In a flat fan filter unit a wheel blows air out all round, but the air goes down mainly past the two ends of a plate. Two of these parts, one turned half round from the other, lead it there. Sizes in mm from the fan axis, seen from above.

- The wheel is 315 across and turns anticlockwise.
- Catch air on its +y side and lead it round by -x toward the gap beyond y -330.
- Stand between the top panel and the plate, parallel faces 94.24 apart. Both have 3.3 holes at (30.5, 199.7) and (-134.4, 204.1); the plate has one more at (-267.3, 55.9).
- Keep inside the side wall at x -286.7. Its flange lies under the panel beyond x -267.5.
- Keep clear of the plate's air holes, from y 239 outward.
- Bear 120 Pa without rattling; shed nothing.
- Yearly need: 6,000.

The passage has to widen as it collects air. I roll a strip, about 400 mm long, into a scroll that starts 32 mm from the wheel and is 99 mm from it where the last straight begins. Its two curves turn 40 and 45 degrees at 150 mm inside radius.

Zinc-coated steel of 0.76 mm is enough: 120 Pa × 0.40 × 0.091 m = 4.4 N, shared by five rivets. The strip is laser-cut and rolled, then its feet are bent.

The five feet, 22 mm wide, sit on the straight lengths, where their bend lines are straight. They point away from the wheel, out of the collected air. The tail has a foot on the plate only, because the side wall's flange is in the way above.

Between the feet the edges stop 1.8 mm short of panel and plate. That leak is harmless, as both sides lie in the same box.

CAD program (build123d, mm):

```python
"""Air guide."""

from build123d import *

T, BEND_R = 0.76, 1  # zinc-coated sheet, inner bend radius
EDGE = 9  # rivets from the middle of the strip's thickness
RIVET_HOLE = 3.3
DECK = 95
GUIDE_START, GUIDE_R = (50, 183), 150
GUIDE_LEGS = [(115, 160), (156, 200), (140, 245)]  # length, heading
GUIDE_FEET, FOOT_W, FOOT_L = (24, 78, 129), 22, 17  # along each leg; the last has a foot on the plate only


def polar(radius, angle):
    return Vector(radius, 0).rotate(Axis.Z, angle)


GUIDE_PATH = [sum((polar(*leg) for leg in GUIDE_LEGS[:k]), Vector(GUIDE_START)) for k in range(len(GUIDE_LEGS) + 1)]
FEET = [Pos(start) * Rot(0, 0, heading) * Pos(along, 0) for start, (_, heading), along in zip(GUIDE_PATH, GUIDE_LEGS, GUIDE_FEET)]


def folded(*points, t=T, r=BEND_R):
    """Section of a sheet whose middle runs through the points."""
    with BuildSketch() as section:
        with BuildLine():
            FilletPolyline(*points, radius=r + t / 2)
        trace(line_width=t)
    return section.sketch


def channel_section(width, height, t=T, r=BEND_R):
    half = (width - t) / 2
    return folded((-half, height), (-half, t / 2), (half, t / 2), (half, height), t=t, r=r)


height = DECK - T
with BuildPart() as guide:
    with BuildSketch():
        add(folded(*GUIDE_PATH, r=GUIDE_R))
    extrude(amount=height / 2 - T - BEND_R, both=True)
    for foot in FEET:
        with BuildSketch(Plane(foot * Pos(0, T / 2) * Plane.YZ.location)):
            add(channel_section(height, FOOT_L), rotation=90)
            if foot is FEET[-1]:
                split(bisect_by=Plane.XZ)
        extrude(amount=FOOT_W / 2, both=True)
    with Locations(*FEET), Locations((0, -EDGE)):
        Hole(RIVET_HOLE / 2)

result = guide.part
```
